- Function: holds an antenna coil, a reserve battery and two boards in the tail of a pipeline tool.
- The coil hangs from the middle of one side: a 40 mm steel core, 240 mm long, about 6.2 kg with winding, bobbin, shell and clamp. An M10 rod through it clamps it to the deck with 20 kN, against a 20 mm washer on the other side.
- The coil's two leads come through at (−31, 0) in a grommet for an 8 mm hole.
- On the washer's side, a battery of 80 x 60 mm is centred at (55, 0), with M5 threads at (55, ±20).
- Boards on that side: 110 x 50 mm, centred at (0, ±69); M3 standoffs on 102 x 42 mm.
- Support: four M8-threaded rods, 14 mm thick, at 103 mm radius on the diagonals.
- It enters through a 240 mm mouth and travels lying on its side. Six a year.

The coil is the load that matters. Lying on its side, 6.2 kg at 120 mm gives 7.3 N m at the deck. The clamp keeps the 40 mm core's end closed up to about 20,000 × 0.04 / 8 = 100 N m, so a flat seat is enough and the core needs no bracket.

Under the washer the pressure is 20,000 / 219 = 91 MPa. 5052-H32 aluminium bears that, and 6 mm of it also takes the standoffs' M3 threads directly. It is non-magnetic too, next to an antenna.

The outline is laser cut: a 226 mm disc, 7 mm clear of the mouth, with flats at ±96 mm just beyond the boards. The small holes are drilled afterwards. An 11 mm hole at the centre passes the rod, an 8 mm one takes the leads' grommet, and two of 5.5 mm hold the battery from below. The four rod holes are 9 mm, which gives the long rods some play to line up.

The part in build123d (millimetres):

```python
"""Control deck."""

from collections import namedtuple
from math import cos, radians, sin
from build123d import *

UP, DOWN = (0, 0, 1), (0, 0, -1)
STANDING = (Align.CENTER, Align.CENTER, Align.MIN)
COARSE = {3: 0.5, 4: 0.7, 5: 0.8, 6: 1, 8: 1.25, 10: 1.5, 12: 1.75, 16: 2, 24: 3}
CLEARANCE = {3: 3.4, 5: 5.5, 6: 6.6, 8: 9, 10: 11, 12: 13.5, 16: 17.5}
COUNTERBORE = {5: (10, 5.5), 6: (11, 6.5), 8: (15, 8.5), 10: (17, 10.5), 12: (20, 13), 16: (26, 17)}
Holes = namedtuple("Holes", "what points ways d depth pitch seat through")


def polar(r, angle, z=0):
    return r * cos(radians(angle)), r * sin(radians(angle)), z


def around(count, first=0):
    return [first + 360 * k / count for k in range(count)]


def ring_of(count, r, z=0, first=0):
    return [polar(r, a, z) for a in around(count, first)]


def level(spots, z):
    return [(p[0], p[1], z) for p in spots]


def drilled(what, points, way, d, depth, seat=None, through=False, pitch=0):
    """Holes that enter at points. way: one direction, or one for each; seat: a counterbore's (d, depth)."""
    return Holes(what, points, way if isinstance(way, list) else [way] * len(points), d, depth, pitch, seat, through)


def tapped(what, points, way, m, depth, pitch=0, through=False):
    return drilled(what, points, way, m, depth, None, through, pitch or COARSE[m])


def screw_holes(what, points, way, m, depth, sunk=True):
    return drilled(what, points, way, CLEARANCE[m], depth, COUNTERBORE[m] if sunk else None, True)


def core_d(h):
    return round(h.d - h.pitch + 0.001, 1) if h.d != 12 else 10.2


def core_depth(h):
    return h.depth + 3 * h.pitch


def cut_holes(*patterns):
    for h in patterns:
        steps = [(h.d, h.depth)]
        if h.seat:
            steps.append(h.seat)
        if h.pitch and not h.through:
            steps.append((core_d(h), core_depth(h)))
        with Locations(*[Plane(p, z_dir=w).location for p, w in zip(h.points, h.ways)]):
            for d, depth in steps:
                Cylinder(d / 2, depth, align=STANDING, mode=Mode.SUBTRACT)


CHASSIS_R = 103
DECK_D, DECK_T, DECK_FLAT = 226, 6, 96
BOARD_Y = 69
STANDOFF_L = 8
BOARD_SPOTS = [(x, y) for x in (-51, 51) for y in (-21, 21)]
DECK_BOARDS = [Rot(0, 0, a) * Pos(0, BOARD_Y, STANDOFF_L) for a in (0, 180)]


def moved(place, point):
    return tuple((place * Pos(*point)).position)


def standoff_taps(boards, depth):
    return tapped("board standoffs", level([moved(b, p) for b in boards for p in BOARD_SPOTS], 0), DOWN, 3, depth, through=True)


DECK_ROD_HOLES = screw_holes("rod screws", ring_of(4, CHASSIS_R, 0, 45), DOWN, 8, DECK_T, sunk=False)
DECK_STANDOFFS = standoff_taps(DECK_BOARDS, DECK_T)
COIL_LEAD = (-31, 0)
BACKUP_X = 55
BACKUP_SPOTS = [(0, -20), (0, 20)]
CONTROL_DECK_CORE = screw_holes("core screw", [(0, 0, 0)], DOWN, 10, DECK_T, sunk=False)
CONTROL_DECK_BACKUP = screw_holes("battery screws", [(BACKUP_X + x, y, -DECK_T) for x, y in BACKUP_SPOTS], UP, 5, DECK_T, sunk=False)
CONTROL_DECK_WAY = drilled("way for the coil's lead", level([COIL_LEAD], 0), DOWN, 8, DECK_T, through=True)


def make_deck(*own_holes):
    with BuildPart() as deck:
        with BuildSketch():
            Circle(DECK_D / 2)
            Rectangle(DECK_D, 2 * DECK_FLAT, mode=Mode.INTERSECT)
        extrude(amount=-DECK_T)
        cut_holes(DECK_ROD_HOLES, DECK_STANDOFFS, *own_holes)
    return deck.part


result = make_deck(CONTROL_DECK_CORE, CONTROL_DECK_BACKUP, CONTROL_DECK_WAY)
```
